A toy quadcopter's pouch cell slides in and out over a populated circuit board. Design the floor between them.

Heights are from the tops of two rails that carry the floor:

- Rails: 0.9 mm wide, 17.4 mm apart between their inner faces, each with a gap of 6.5 mm in its length.
- Bay: side walls 20.8 mm apart; about 35 mm from the front stop to the stern wall.
- The cell, 20 x 33.5 mm, must slide level onto a tray at +0.8 mm.
- The tallest connector on the board reaches -0.2 mm, and the floor must not press on it.
- Load: 5 N spread over the floor, from the 10.5 g cell in a hard landing.
- It must insulate and have nothing that could pierce the pouch.
- 50,000 a year, fitted from above.

A flat sheet is enough, so I cut it on a steel-rule die from polycarbonate, which insulates, is smooth and doesn't shatter.

The tray's height makes it 0.8 mm thick, and the sag confirms that. Taken as a beam 27 mm wide, the length that the rails support, across the 17.4 mm between them, it sags 5 x 5 x 17.4³ / (384 x 2300 x 1.15) = 0.13 mm under 5 N, less than the 0.2 mm above the connector. A 0.5 mm sheet would sag 0.53 mm and press on it.

It is 20.5 mm wide, which leaves 0.15 mm a side in the bay and covers both rails, where it can be glued along its long edges. At 33.5 mm it is as long as the cell. Corners of 1.5 mm radius leave no point toward the pouch and drop easily into the bay.

The part in CadQuery (millimetres):

```python
"""Cell liner."""

import cadquery as cq

CELL_X = 10.4
LINER_T, LINER_L, LINER_R, LINER_PLAY = 0.8, 33.5, 1.5, 0.15  # the bay's floor, between the cell and the recorder board
width = 2 * (CELL_X - LINER_PLAY)
length = LINER_L
thick = LINER_T
radius = LINER_R

strip = (
    cq.Workplane("XY")
    .box(width, length, thick, centered=(True, True, False))
    .edges("|Z")
    .fillet(radius)
)

result = strip
```
